- Cylinder and frame of a two-finger air gripper; filtered air to 0.7 MPa; 10,000 a year.
- Datum: centre of the rear face, Z toward the fingers, Y along their travel.
- Piston 15.9 mm, its bumper stopping at z 21.2; rod 7.95 mm with seal 8 x 11 x 2.2.
- Rear cap: rim 16.9 mm, spigot 15.9 mm; circlip 17 x 1 at z 2.
- Two levers 8.3 mm wide on 2.97 mm shafts along X, at y ±10.5, z 37.3.
- Finger guide seated at z 42.5: M2.5 screws (±8, ±14), 3 mm pins (±7.8, 0).
- Machine: 17 mm spigot, 2 mm deep; 3 mm pin (-6.5, -11); M4 at the rear (7.5, -11) and (-7.5, 11), on both X faces (y ±12, z 24.5) and the +Y face (x ±8, z 30).
- Two M5 fittings on -Y; 4 mm round switches along Z.
- Room: 25 x 42 mm.

The switches settle the process: six 4.2 mm round grooves run along Z, and an extruded section in 6061-T6 brings them for nothing. Their mouths are narrower than the switch, so it cannot fall out.

The section is 22 x 33 mm. Between bore and nearest groove 1.2 mm remains, stressed to 0.7 x 8 / 1.2 = 5 MPa.

Piston and rod run directly on a 25 µm hard coat. It closes each diameter by about 0.025 mm, so I cut the bore at 16.03 mm and the rod bearing at 8.03 mm. The three holes for 3 mm pins I have reamed to finished size and plugged before anodising: coated, the locating hole would shrink to 2.975 mm and refuse the machine's pin, and the guide's two press holes from 2.98 to 2.955 mm, too tight to press. Plugged, they stay at 3 and 2.98 mm, and the guide's pins go in 0.02 mm tight. A 20 degree cone between cap seat and bore leads the seals in.

An 8.5 mm slot across the front leaves two cheeks, gives the levers 0.2 mm of side play and lets them slide in from the narrow faces. Threads in the cheeks' front face take set screws that lock the shafts; the guide then covers them. Each port reaches its chamber through a 1.5 mm drilling.

CAD program (CadQuery, mm):

```python
"""Body."""

import math
import cadquery as cq

PITCH = {1.6: 0.35, 2.5: 0.45, 3: 0.5, 4: 0.7, 5: 0.8}
RUN_OUT = 2  # pitches of drilled hole under a blind thread
DRILL_POINT = 140
MOUTH = 0.15  # chamfer at a thread's mouth
LEAD_IN = 0.3  # chamfer where one piece enters another
SEAL_LEAD = 20  # degrees a side, on each cone that a seal rides over
BODY_T, BODY_W, BODY_H = 22, 33, 42.5
BROAD_FLAT, NARROW_FLAT = 30.6, 18.8  # what the corner bevels leave of the faces
CORNER_R = 0.4
SWITCH_D, SWITCH_LIP_R = 4.2, 0.1  # C-slots for 4 mm round cylinder switches, with room for the die's 0.15 and the coat
SWITCH_PITCH, BROAD_SINK = 12, 1.4
NARROW_SINK = 1.7  # through bolts cross these two slots: with switches in them, the body is mounted by its M4 threads
BORE = 16  # H7
SEAT_D, SEAT_END = 17, 3.7  # H9: the first 2 mm centre the gripper, the rest holds snap ring and cap
RING_Z, RING_GROOVE_D, RING_GROOVE_W = 2, 17.8, 1.1  # for a DIN 472 ring 17 x 1
ROD_BORE = 8  # H7
ROD_SEAL_Z, ROD_GROOVE_D, ROD_GROOVE_W = 22.4, 11, 2.5
COAT_ROOM = 0.03
SEAT_ROOM = 0.05
BORE_CUT, ROD_BORE_CUT, SEAT_CUT = BORE + COAT_ROOM, ROD_BORE + COAT_ROOM, SEAT_D + SEAT_ROOM
RING_CUT_D, RING_CUT_W, ROD_GROOVE_CUT = RING_GROOVE_D + COAT_ROOM, RING_GROOVE_W + COAT_ROOM, ROD_GROOVE_D + COAT_ROOM
SLOT_W, SLOT_FLOOR = 8.5, 29
ROD_ROOM_D = 10.5
SHAFT_HOLE, SHAFT_Y, SHAFT_Z = 3, 10.5, 37.3
SCREW_M = 2.5
SCREW_X = 8
SCREW_Y = 14
SCREW_TAP = 6
SET_M = 2.5
SET_X = 7
SET_TAP = 4.5
PIN_X = 7.8
PIN_SUNK = 5
PIN_HOLE = 2.98  # finished size: plugged before anodising
SCREW_SPOTS = [(sx * SCREW_X, sy * SCREW_Y) for sx, sy in ((-1, -1), (1, -1), (1, 1), (-1, 1))]
SET_SPOTS = [(SET_X, -SHAFT_Y), (-SET_X, SHAFT_Y)]
PIN_SPOTS = [(-PIN_X, 0), (PIN_X, 0)]
MOUNT_M = 4
REAR_SPOTS, REAR_TAP = [(7.5, -11), (-7.5, 11)], 8  # on a diagonal of 15 x 22
LOCATOR_SPOT, LOCATOR_D, LOCATOR_DEPTH = (-6.5, -11), 3, 3  # finished size: plugged before anodising
CROSS_PITCH, CROSS_Z, CROSS_DRILL, CROSS_TAP = 24, 24.5, 3.4, 8
SIDE_PITCH, SIDE_Z, SIDE_TAP = 16, 30, 4.5
PORT_M, PORT_STUD = 5, 4  # M5 x 0.8 air ports, and the threaded length of a stock push-in fitting
PORT_TAP = PORT_STUD + 2  # the fitting seats on its seal before it meets the thread's end
OPEN_PORT, CLOSE_PORT = (-6, 8.5), (6, 19)  # x, z
PASSAGE_D, PASSAGE_DEPTH = 1.5, 12.5
REAM_SHORT = 0.6  # a reamer stops so far above the drill's cone
REAM_STOCK = 0.2  # on the diameter
PISTON_STROKE = 3.8
ROLLER_Z = 27
LAND = 1
SEAL_GROOVE_W = 2
MAGNET_W = 2.5
MAGNET_Z = 2 * LAND + SEAL_GROOVE_W
HEAD_L = MAGNET_Z + MAGNET_W + LAND
BUMPER_T = 1.5
CLOSED_Z = SHAFT_Z - PISTON_STROKE / 2 - ROLLER_Z  # the piston's rear face, fingers closed
BORE_END = CLOSED_Z + PISTON_STROKE + HEAD_L + BUMPER_T


def point_length(d):
    """Length of a drill's point."""
    return d / 2 / math.tan(math.radians(DRILL_POINT / 2))


def lead_length(wide, narrow):
    """Length of a seal's lead-in between two diameters."""
    return (wide - narrow) / 2 / math.tan(math.radians(SEAL_LEAD))


def turned(outline):
    """A solid of revolution about Z through (radius, z) corners."""
    return cq.Workplane("XZ").polyline(outline).close().revolve(360, (0, 0, 0), (0, 1, 0))


def blind_hole(d, depth, drill, drilled, mouth):
    """A hole down from z = 0: chamfered mouth, d as far as depth, then the pilot drill and its point."""
    return turned([(0, 0), (d / 2 + mouth, 0), (d / 2, -mouth), (d / 2, -depth), (drill / 2, -depth), (drill / 2, -drilled), (0, -drilled - point_length(drill))])


def tapped_hole(m, depth, mouth=MOUTH):
    return blind_hole(m, depth, m - PITCH[m], depth + RUN_OUT * PITCH[m], mouth)


def reamed_hole(d, depth, mouth=LEAD_IN):
    return blind_hole(d, depth, round(d - REAM_STOCK, 1), depth + REAM_SHORT, mouth)


def through_hole(d, length, mouth):
    """A hole down from z = 0, chamfered at both ends."""
    return turned([(0, 0), (d / 2 + mouth, 0), (d / 2, -mouth), (d / 2, mouth - length), (d / 2 + mouth, -length), (0, -length)])


def facing(normal, points, hole):
    """Copies of a hole at places on a face whose outward normal is given."""
    places = [cq.Plane(origin=point, normal=normal).location for point in points]
    return cq.Workplane().newObject([hole.val().moved(place) for place in places])


def extrusion():
    """The extrusion: a bevelled rectangle with six switch grooves."""
    x, y = BODY_T / 2, BODY_W / 2
    half = [(NARROW_FLAT / 2, -y), (x, -BROAD_FLAT / 2), (x, BROAD_FLAT / 2), (NARROW_FLAT / 2, y)]
    grooves = [(sx * (x - BROAD_SINK), sy * SWITCH_PITCH / 2) for sx in (-1, 1) for sy in (-1, 1)] + [(0, sy * (y - NARROW_SINK)) for sy in (-1, 1)]
    return (
        cq.Workplane("XY")
        .polyline(half + [(-u, -v) for u, v in half])
        .close()
        .extrude(BODY_H)
        .edges("|Z")
        .fillet(CORNER_R)
        .cut(cq.Workplane("XY").pushPoints(grooves).circle(SWITCH_D / 2).extrude(BODY_H))
        .faces("<X or >X or <Y or >Y")
        .edges("|Z")
        .filter(lambda e: any(math.dist((e.Center().x, e.Center().y), g) < SWITCH_D for g in grooves))
        .fillet(SWITCH_LIP_R)
    )


def cylinder_outline():
    """The room inside the body, from the rear: cap seat with ring groove, lead-in, bore, rod bearing with seal groove."""
    seat, bore, rod = SEAT_CUT / 2, BORE_CUT / 2, ROD_BORE_CUT / 2
    return [(0, 0), (seat + LEAD_IN, 0), (seat, LEAD_IN),
            (seat, RING_Z), (RING_CUT_D / 2, RING_Z), (RING_CUT_D / 2, RING_Z + RING_CUT_W), (seat, RING_Z + RING_CUT_W),
            (seat, SEAT_END), (bore, SEAT_END + lead_length(SEAT_CUT, BORE_CUT)),
            (bore, BORE_END), (rod + LEAD_IN, BORE_END), (rod, BORE_END + LEAD_IN),
            (rod, ROD_SEAL_Z), (ROD_GROOVE_CUT / 2, ROD_SEAL_Z), (ROD_GROOVE_CUT / 2, ROD_SEAL_Z + ROD_GROOVE_W), (rod, ROD_SEAL_Z + ROD_GROOVE_W),
            (rod, SLOT_FLOOR), (ROD_ROOM_D / 2, SLOT_FLOOR), (ROD_ROOM_D / 2, BODY_H), (0, BODY_H)]


body = extrusion().cut(turned(cylinder_outline()))
lever_slot = cq.Workplane("XY", origin=(0, 0, SLOT_FLOOR)).box(SLOT_W, BODY_W, BODY_H - SLOT_FLOOR, centered=(True, True, False))
body = body.cut(lever_slot)  # between the two cheeks

# Rear face: mounting threads and locating hole
body = body.cut(facing((0, 0, -1), [(x, y, 0) for x, y in REAR_SPOTS], tapped_hole(MOUNT_M, REAR_TAP)))
body = body.cut(facing((0, 0, -1), [(*LOCATOR_SPOT, 0)], reamed_hole(LOCATOR_D, LOCATOR_DEPTH)))

# Cheeks: guide screws, shaft set screws, parallel pins
for spots, hole in ((SCREW_SPOTS, tapped_hole(SCREW_M, SCREW_TAP)), (SET_SPOTS, tapped_hole(SET_M, SET_TAP)), (PIN_SPOTS, reamed_hole(PIN_HOLE, PIN_SUNK))):
    body = body.cut(facing((0, 0, 1), [(x, y, BODY_H) for x, y in spots], hole))

# Broad faces: lever shaft holes, and mounting holes tapped from both sides
shaft_spots = [(BODY_T / 2, side * SHAFT_Y, SHAFT_Z) for side in (-1, 1)]
body = body.cut(facing((1, 0, 0), shaft_spots, through_hole(SHAFT_HOLE, BODY_T, MOUTH)))
for face in (-1, 1):
    cross_spots = [(face * BODY_T / 2, side * CROSS_PITCH / 2, CROSS_Z) for side in (-1, 1)]
    body = body.cut(facing((face, 0, 0), cross_spots, blind_hole(MOUNT_M, CROSS_TAP, CROSS_DRILL, BODY_T / 2, MOUTH)))

# Far narrow face: mounting threads
side_spots = [(side * SIDE_PITCH / 2, BODY_W / 2, SIDE_Z) for side in (-1, 1)]
body = body.cut(facing((0, 1, 0), side_spots, tapped_hole(MOUNT_M, SIDE_TAP)))

# Near narrow face: the ports, each with a drilling into its chamber
port_spots = [(x, -BODY_W / 2, z) for x, z in (OPEN_PORT, CLOSE_PORT)]
passage = cq.Workplane("XY").circle(PASSAGE_D / 2).extrude(-PASSAGE_DEPTH)
body = body.cut(facing((0, -1, 0), port_spots, tapped_hole(PORT_M, PORT_TAP)))
body = body.cut(facing((0, -1, 0), port_spots, passage))

result = body
```
